A 1.2 t warehouse robot hangs on three swing pins, each held at both ends by a post on the chassis. All posts are to be alike; 6,000 are needed a year.
- Chassis: flat deck with a 20 mm bore, 15 deep. Below it, an 11 mm passage, countersunk for M10, opens 35 mm under the deck.
- Pin: 19.96 mm, level, its axis 22 mm above the deck. The post may take up to 22.5 mm of its length.
- In one post of each pair, the pin has a groove 17 mm in diameter and 7 wide, at the post's middle. The post must lock the pin there.
- The swinging arm leaves a 56 mm circle free about the pin.
- Load: the pin pulls the post off the deck with up to 5.9 kN, and pushes it sideways with up to 0.7 kN.
- Damp, dusty floors.

The load pulls the post upward, so its foot matters most. A 14 mm spigot of 19.96 mm centres it in the deck's bore, and an M10 thread up the spigot takes a screw from below: 5.9 kN / 58 mm² = 102 MPa.

I turn it from 34 mm C45 bar, which gives foot, shoulder and head. Two milled flats bring it to 22 mm, within the pin's free length. The head ends 40 mm above the deck with a 4 mm chamfer, inside the 56 mm circle.

The eye is reamed to 20 mm, with 0.5 mm chamfers to lead the pin in. It leaves 7 mm of steel on each side, 2.5 at the flats. Each side carries half the pull, and the one with the cross hole keeps about 84 mm²: 2.95 kN / 84 mm² = 35 MPa.

An M6 cross hole at the pin's height takes a set screw into the groove. Every post gets it, so there is only one kind to stock. Zinc plating keeps off rust.

The part in build123d (millimetres):

```python
"""Pivot post."""

from build123d import *

MIN = (Align.CENTER, Align.CENTER, Align.MIN)
PITCH = {3: 0.5, 4: 0.7, 5: 0.8, 6: 1, 8: 1.25, 10: 1.5}  # coarse threads, ISO 261


def turned(*profile):
    """A solid of revolution about Z from (diameter, z) points."""
    with BuildPart() as solid:
        with BuildSketch(Plane.XZ):
            Polygon(*[(d / 2, z) for d, z in profile], align=None)
        revolve(axis=Axis.Z)
    return solid.part


def blind(points, d, z, depth, way=-1):
    """Tapped holes from the face at z, drilled three pitches deeper than their thread."""
    return [Solid.make_cylinder(d / 2, depth, face).fuse(Solid.make_cylinder(round(d - PITCH[d] + 0.01, 1) / 2, depth + 3 * PITCH[d], face))
            for face in (Plane((x, y, z), z_dir=(0, 0, way)) for x, y in points)]


DECK_Z = 53
PIVOT_Z = 75
PIN = 20
PIN_FIT = 19.96
POST_D = 34
POST_FLATS = 22
POST_HIGH = 40
POST_SPIGOT = 14
POST_TAP = 17
POST_FOOT, POST_HEAD = [(PIN_FIT - 2, -POST_SPIGOT), (PIN_FIT, 1 - POST_SPIGOT), (PIN_FIT, 0)], [(POST_D - 8, POST_HIGH), (POST_D, POST_HIGH - 4)]

blank, half = turned((0, -POST_SPIGOT), *POST_FOOT, (POST_D, 0), *POST_HEAD[::-1], (0, POST_HIGH)), POST_FLATS / 2
eye = turned((0, -half), (PIN + 1, -half), (PIN, 0.5 - half), (PIN, half - 0.5), (PIN + 1, half), (0, half))
with BuildPart() as post:
    add(blank)
    Box(POST_FLATS, 2 * POST_D, 3 * POST_HIGH, mode=Mode.INTERSECT)
    with Locations((0, 0, PIVOT_Z - DECK_Z)):
        add(eye, rotation=(0, 90, 0), mode=Mode.SUBTRACT)
        Cylinder(3, POST_D, rotation=(-90, 0, 0), align=MIN, mode=Mode.SUBTRACT)
    add(blind([(0, 0)], 10, -POST_SPIGOT, POST_TAP, 1), mode=Mode.SUBTRACT)

result = post.part
```
